Two of these, stacked, make the crank on each side of a walking toy. They turn with the motor shaft and carry the screw on which a leg swings.

From the shaft's axis:
- The shaft is 5.4 mm across, 3.6 mm over two flats. A 3 mm hub sits on it first, and the shaft ends 4.9 mm beyond the hub.
- The leg's pivot is a 2.9 mm tapping screw at 6 mm radius. It must hold in the crank, and its tip may stand out behind. There the hub reaches 4 mm from the axis on the sides that the flats face, and 5 mm elsewhere.
- Body plates stand 12 mm away at front and rear, and a cell holder 12.4 mm below.
- The leg, 10 mm wide, runs against the outer face.

A stall puts 0.04 / 0.006 = 6.7 N on the pivot. Pupils fit the discs by hand with wood glue. 80,000 a year.

One sheet would give the pivot screw only 3 mm of thread. Two glued discs give 6 mm, about two diameters, and both come from one laser-cut outline in 3 mm plywood. The glue matters, because the shaft reaches only 1.9 mm into the outer disc.

The pivot hole is 2.2 mm and lies on the side that a flat faces. There the screw's tip clears the hub, and 3 mm of wood separates hole and bore. At the round end it would be 2.1 mm, and the tip would meet the hub.

A 23 mm diameter uses the room: 0.5 mm to the body plates and 0.9 mm to the holder. It gives the leg a broad face to run on and leaves 4.4 mm of wood outside the pivot hole.

The bore has 0.1 mm of play and two crush ribs, each 0.15 mm tight, so a thumb can press the disc home and it stays while the glue dries. A 3 mm spare hole lies opposite the pivot.

The part in CadQuery (millimetres):

```python
"""Crank disc."""

import cadquery as cq

PLY = 3  # basswood three-ply at its nominal size; such sheet measures 2.7 to 3
RIB_H = 0.15
SHAFT_D = 5.4
SHAFT_FLATS = 3.6
DISC_D = 23  # runs 0.5 clear of the front and rear plates, and 0.9 of the holder
BORE_PLAY, BORE_RIB_R = 0.1, 0.5  # the bore slides on the shaft, and only its two ribs are tight
CRANK_R = 6
CRANK_PILOT = 2.2
SPARE_HOLE = 3


def flatted(diameter, flats):
    """A circle with two flats, which face along x."""
    return cq.Sketch().circle(diameter / 2).rect(flats, 2 * diameter, mode="i")


def crank_bore():
    """For the TT shaft, 5.4 x 3.6. The flats carry the torque; a crush rib on each round end, led in by the shaft's chamfer, holds it on.
    A thumb presses one layer home with 10 to 30 N."""
    slide = flatted(SHAFT_D + BORE_PLAY, SHAFT_FLATS + BORE_PLAY)
    rib_y = SHAFT_D / 2 + BORE_RIB_R - RIB_H
    return slide.push([(0, -rib_y), (0, rib_y)]).circle(BORE_RIB_R, mode="s").reset()


bore = cq.Workplane("XY").placeSketch(crank_bore()).extrude(PLY)
disc = (
    cq.Workplane("XY")
    .circle(DISC_D / 2)
    .moveTo(CRANK_R, 0)
    .circle(CRANK_PILOT / 2)
    .moveTo(-CRANK_R, 0)
    .circle(SPARE_HOLE / 2)
    .extrude(PLY)
    .cut(bore)
)

result = disc
```
